- Function: mounts a belt-drive motor on the outside of a trolley's body plate and lets the belt be tensioned.
- Motor: 76 mm in diameter, with a 30 mm pilot 2 mm high and four M5 threads on a 50 mm circle, at 45 degrees to the belt's direction.
- Body plate: an opening 56 mm long by 52 mm high round the motor's axis, and four M5 threads at 24 mm along the belt and 46 mm across it, each way from that axis.
- The driven shaft is 92.3 mm away. A round brake housing, 103 mm in diameter, sits on the plate about it.
- The motor must move 2.5 mm each way along the belt.
- Belt pull: 380 N at the peak.
- 40 a year, used outdoors under a hood.

All the work lies in one plane, so a flat plate will do: 4.76 mm aluminium 6061-T6, laser cut with every hole in the same pass.

A 30.3 mm hole centres the motor on its pilot. Four 5.5 mm holes take its screws, whose heads sit inside the body plate's opening and still clear its edge after the full 2.5 mm of travel. Four slots, 5 mm between end centres and 5.5 mm wide, lie over the body's threads. They point along the belt, so sliding the plate changes only the shaft distance.

The brake limits the width. Its edge is 92.3 - 51.5 = 40.8 mm from the motor's axis. At 70 mm wide and moved 2.5 mm over, the plate keeps 3.3 mm of clearance. The motor is the tighter fit: it overhangs the plate by 3 mm a side, so it clears the brake by 2.8 mm in its middle position and by only 0.3 mm when moved 2.5 mm over. The play of the screws in their slots (0.25 mm) and of the pilot in its hole (0.15 mm) can use that up, so slide the motor over gently when the belt goes on. Across the belt it is 110 mm long, which puts the slotted screws outside the motor's body, where a key reaches them with the motor in place.

The model, in CadQuery:

```python
"""Motor flange. Its slots tension the belt."""

import cadquery as cq

THIN_PLATE = 4.76
BELT_TAKE_UP = 2.5
MOTOR_PCD = 50
MOTOR_PILOT = 30
FLANGE_SLOTS = [(x, y) for x in (-24, 24) for y in (-46, 46)]
CLEAR = {2.5: 2.9, 3: 3.4, 4: 4.5, 5: 5.5, 6: 6.6}

result = (
    cq.Workplane("XY")
    .box(70, 110, THIN_PLATE, centered=(True, True, False))
    .edges("|Z")
    .fillet(8)
    .faces(">Z")
    .workplane()
    .hole(MOTOR_PILOT + 0.3)
    .faces(">Z")
    .workplane()
    .pushPoints(FLANGE_SLOTS)
    .slot2D(2 * BELT_TAKE_UP + CLEAR[5], CLEAR[5])
    .cutThruAll()
    .faces(">Z")
    .workplane()
    .polarArray(MOTOR_PCD / 2, 45, 360, 4)
    .hole(CLEAR[5])
)
```
